A small camera sits in the nose of a quadcopter, between two upright side plates. This is the side plate, the same for left and right: 2,000 a year.

Take x from the frame's centre and height from the lower deck's top face. The decks are 25 mm apart, set by posts that are true to 0.03 mm. The lower deck is 3 mm thick and the upper 2 mm. They end at x = 71.5, and wiring needs the space behind x = 40. The plate's inner face is 11.5 mm from the centre line, and posts begin at 14 mm.

The camera's axis is at x = 61, height 12.5. A soft insert with an 11.3 mm square body, corners of 2.15 mm, is pushed into the plate there and must hold by a grip of 0.3 mm.

The plate must stand without play once the upper deck is screwed down, and there is no room for screws of its own. It carries a few grams, and knocks.

Since no screws fit, the decks themselves must hold the plate. It is 25.1 mm high between its shoulders, 0.1 mm more than the posts, so the upper deck's screws pinch it. Held to 0.05 mm, it is still pinched by 0.02 mm at worst.

Two tabs above and two below pass through the decks and end flush. They are 5 mm long at x = 43.5 and 7.5 mm at x = 59.5. Round 1.6 mm reliefs at their roots clear the corners that a cutter would leave, so the shoulders seat fully.

I rout it from 2 mm phenolic laminate, which fits the 2.5 mm between camera space and posts. One small cutter does the whole outline.

An 11 mm square window with corners of 2 mm takes the insert, 0.3 mm tight. The front edge stops at x = 69.5, inside the decks, and the rear edge is cut away between its upper and lower tabs, to x = 51.

CAD program (CadQuery, mm):

```python
"""Camera plate, drawn lying flat: x from the frame's centre, y the height over the lower deck's top face, z the thickness."""

import cadquery as cq

MAIN_T = 3
TOP_T = 2
POST_L = 25
CAMERA_PLATE_T = 2
CAMERA_X = 61
CAGE_FRONT_X, CAGE_WAIST_X = 69.5, 51
TABS = ((43.5, 5), (59.5, 7.5))  # place and length
CAGE_PINCH = 0.1  # the plates are this much taller than the posts: the top screws spring both decks over their shoulders
CAGE_FOOT, CAGE_HEAD = -CAGE_PINCH / 2, POST_L + CAGE_PINCH / 2
TAB_RELIEF_D, TAB_TIP_R = 1.6, 0.5  # let the tabs find their slots and the shoulders seat
INSERT_SIZE, INSERT_R = 11, 2
SIDES = (1, -1)


def shape(corners):
    """The plate inside an outline, each corner given as x, y and radius."""
    body = cq.Workplane("XY").polyline([(x, y) for x, y, _ in corners]).close().extrude(CAMERA_PLATE_T)
    for x, y, r in corners:
        if r > 0:
            corner = cq.selectors.NearestToPointSelector((x, y, CAMERA_PLATE_T / 2))
            body = body.edges(corner).fillet(r)
    return body


CAGE_FRONT = [(CAGE_FRONT_X - 2.5, CAGE_FOOT, 1), (CAGE_FRONT_X, 4, 4), (CAGE_FRONT_X, POST_L - 4, 4), (CAGE_FRONT_X - 2.5, CAGE_HEAD, 1)]
CAGE_REAR_X = TABS[0][0] - TABS[0][1] / 2
CAGE_REAR = [(CAGE_REAR_X, CAGE_HEAD, 0), (CAGE_REAR_X, 23.5, 1), (CAGE_WAIST_X, 14.5, 4), (CAGE_WAIST_X, 8, 3), (CAGE_REAR_X, 2.5, 1), (CAGE_REAR_X, CAGE_FOOT, 0)]
CAGE_WINDOW = [(53.5, 18.5, 1), (53.5, 22.5, 1), (46.5, 22.5, 1), (51, 18.5, 1)]

reliefs = [x + side * (length + TAB_RELIEF_D) / 2 for x, length in TABS for side in SIDES]
relief_cutter = (
    cq.Workplane("XY")
    .pushPoints([(x, z) for x in reliefs if x > CAGE_REAR_X for z in (CAGE_FOOT, CAGE_HEAD)])
    .circle(TAB_RELIEF_D / 2)
    .extrude(CAMERA_PLATE_T)
)
camera_opening = (
    cq.Workplane("XY", origin=(CAMERA_X, POST_L / 2, 0))
    .rect(INSERT_SIZE, INSERT_SIZE)
    .extrude(CAMERA_PLATE_T)
    .edges("|Z")
    .fillet(INSERT_R)
)

plate = shape(CAGE_FRONT + CAGE_REAR).cut(relief_cutter).cut(shape(CAGE_WINDOW)).cut(camera_opening)
for x, length in TABS:
    for root, tip in ((CAGE_FOOT, -MAIN_T), (CAGE_HEAD, POST_L + TOP_T)):
        plate = plate.union(shape([(x - length / 2, root, 0), (x + length / 2, root, 0), (x + length / 2, tip, TAB_TIP_R), (x - length / 2, tip, TAB_TIP_R)]))

result = plate
```
